Six of these go on each boat's heave guide, 12 a year. Each stands on edge on an 8 mm guide plate and holds a roller against a 45 mm mast.

Take the middle of the edge on the plate as datum. The mast's axis passes 25.5 mm in front of the bar's face. The fixed roller is 32 mm in diameter on an M8 axle, 38.5 mm to one side and 17 mm off the plate. On the other side a rocker carries a second roller. A 35 N spring presses the rocker's tail from a point 51 mm out and 17 mm up, backed by an M8 × 8 set screw. The tail, reaching 57 mm out, must land on the bar when pushed back.

At one place an M6 thumb screw also passes through, at 0 and 17 mm, into a hole in the mast. Out of the water the boat hangs on it: up to 165 N, 4 mm in front of the bar's face, pulling the bar away from the plate. M4 × 16 screws come through the plate at ±46 mm. The fixed roller takes up to 165 N along the bar, in spray.

A flat aluminium bar, 116 × 26 × 8 mm, does all of this. It is cut by laser, then drilled and tapped in a jig and anodised. Its half-length of 58 mm backs the whole of the rocker's tail.

The axle hole is 8.2 mm. The spring's hole is tapped M8 and the middle one M6. Every bar gets the middle thread, so there is one piece for all six places.

Two tapped M4 holes run 12 mm into the lower edge, in the middle of the 8 mm thickness. They end less than 2 mm short of the spring screw's hole, so they can't go much deeper. That is enough. Under tow, 165 N acting 17 mm above the plate tips the bar with 165 × 17 / 92 = 30 N on one screw. The spring tips it over its 8 mm thickness, with 35 × 17 / 4 = 149 N on the screw beside it. The hanging boat pulls hardest: 12 mm from the bar's back edge, it puts 165 × 12 / 4 = 495 N on the two screws together. With the spring that makes some 400 N on one screw, and 8 mm of M4 thread in aluminium holds well over 1,500 N. The two free corners are rounded to 6 mm.

CAD program (CadQuery, mm):

```python
"""Roller bar. Carries the fixed roller of a pair, and the screw that sets the other's spring; it is the rocker's stop too. The middle hole is for the thumb screw that the boat hangs on out of the water."""

import cadquery as cq

SIDES = (1, -1)
BASE_CORNER = 6
MAST_D = 45
ROLLER_D = 32
ROLLER_PRESS = 0.02
ROLLER_X = (MAST_D + ROLLER_D) / 2 - ROLLER_PRESS  # each tyre sinks so far under the pinch of its spring
ROLLER_BAR = 116
ROLLER_BAR_HEIGHT = 26
ROLLER_BAR_THICK = 8
ROLLER_SCREW_X = 46
AXLE_OFF = 17
AXLE_HOLE = 8.2
SPRING_X = 51
TAP_HOLE = 12
FIXED_AXLE, SPRING_SPOT = ((x, AXLE_OFF) for x in (-ROLLER_X, SPRING_X))  # on a roller bar

bar = (
    cq.Workplane("XY")
    .box(ROLLER_BAR, ROLLER_BAR_HEIGHT, ROLLER_BAR_THICK, centered=(True, False, False))
    .edges("|Z and >Y")
    .fillet(BASE_CORNER)
)
for at, d in ((FIXED_AXLE, AXLE_HOLE), ((0, AXLE_OFF), 6), (SPRING_SPOT, 8)):
    bar = bar.faces(">Z").workplane(origin=(0, 0, 0)).pushPoints([at]).hole(d)
bar = (
    bar.copyWorkplane(cq.Workplane("XZ", origin=(0, 0, ROLLER_BAR_THICK / 2)))
    .pushPoints([(i * ROLLER_SCREW_X, 0) for i in SIDES])
    .hole(4, TAP_HOLE)
)

result = bar
```
